Please design the work table of a desktop milling machine. Datum: its middle, x to the right, y to the back.

It is screwed to 14 level bosses at (±116, ±130), (±116, ±52), (±46, ±52) and (0, ±130). Their M4 threads start 3 mm below the top and are 6 long. Customers clamp blanks of up to 2 kg on it with M4 screws, on a 50 mm grid of seven by seven about the middle. Grid places that clash with the bosses' screws may go.

The tool reaches x ±160 and y from −170 to 180, and pushes sideways with 25 N. Now and then it will cut into the table, which must not break the cutter and must be cheap to replace. The owner should be able to read off positions. The table passes between columns 344 mm apart. Dry room. 10,000 a year.

A table that gets cut should be soft and cheap, so it is 12 mm MDF, routed from sheet in one clamping. At 332 x 370 it covers the tool's reach with at least 5 mm to spare and passes the columns with 6 mm a side.

The 14 fixing holes have counterbores 8 wide and 6 deep. An M4 socket head is 4 high, so it lies 2 below the surface.

An M4 thread would soon strip in MDF, so the clamp places are 6 mm holes for screw-in inserts, 8 long, fitted from below. Above each, a 9 mm counterbore leaves the metal 4 below the surface, clear of shallow cuts. Four grid places lie under 5 mm from the screws at (±46, ±52) and are left out, which makes 45.

Ticks every 10 mm, 1 wide and 0.2 deep, run along the front and left of the work area. Every fifth is longer.

CAD program (CadQuery, mm):

```python
"""Milling board."""

import math
import cadquery as cq

BED_PITCH = (38, 70)
Y_SPACING = 81
RIB_X, RIB_Y = (Y_SPACING - BED_PITCH[1] / 2, Y_SPACING + BED_PITCH[1] / 2), (52, 130)
BED_W, BED_D, BED_T, INSERT_PITCH, INSERT_COUNT, INSERT_L, BED_SINK = 332, 370, 12, 50, 7, 8, 6
RULE_X, RULE_Y, RULE_PITCH, TICK_L = (-160, 160), (-170, 180), 10, (2, 4)  # the work area, ticked from its front left corner
CLEAR = {4: 4.5}
SIDES = (-1, 1)


def grid(a, b):
    """The four corners of an a by b pattern."""
    return [(i * a / 2, j * b / 2) for i in SIDES for j in SIDES]


BOARD_SCREWS = [*grid(2 * RIB_X[1], 2 * RIB_Y[1]), *grid(2 * RIB_X[1], 2 * RIB_Y[0]), *grid(2 * RIB_X[0], 2 * RIB_Y[0]), (0, -RIB_Y[1]), (0, RIB_Y[1])]
INSERT_ROW = [(k - (INSERT_COUNT - 1) / 2) * INSERT_PITCH for k in range(INSERT_COUNT)]
INSERTS = [(x, y) for x in INSERT_ROW for y in INSERT_ROW if all(math.dist((x, y), screw) > 10 for screw in BOARD_SCREWS)]


def ticks(start, end):
    """Places and lengths; every fifth is long."""
    return [(at, TICK_L[k % 5 == 0]) for k, at in enumerate(range(start, end + 1, RULE_PITCH))]


RULE_W, RULE_DEPTH = 1, 0.2


def make_milling_board():
    board = (
        cq.Workplane("XY")
        .box(BED_W, BED_D, BED_T, centered=(True, True, False))
        .edges("|Z")
        .fillet(3)
    )
    for length in TICK_L:
        x_ticks = [(x, RULE_Y[0] - length / 2) for x, tick in ticks(*RULE_X) if tick == length]
        y_ticks = [(RULE_X[0] - length / 2, y) for y, tick in ticks(*RULE_Y) if tick == length]
        for points, angle in ((x_ticks, 90), (y_ticks, 0)):
            board = (
                board.faces(">Z")
                .workplane(origin=(0, 0, 0))
                .pushPoints(points)
                .slot2D(length + RULE_W, RULE_W, angle)
                .cutBlind(-RULE_DEPTH)
            )
    return (
        board.faces(">Z")
        .workplane(origin=(0, 0, 0))
        .pushPoints(INSERTS)
        .cboreHole(6, 9, BED_T - INSERT_L)
        .faces(">Z")
        .workplane(origin=(0, 0, 0))
        .pushPoints(BOARD_SCREWS)
        .cboreHole(CLEAR[4], 8, BED_SINK)
    )


result = make_milling_board()
```
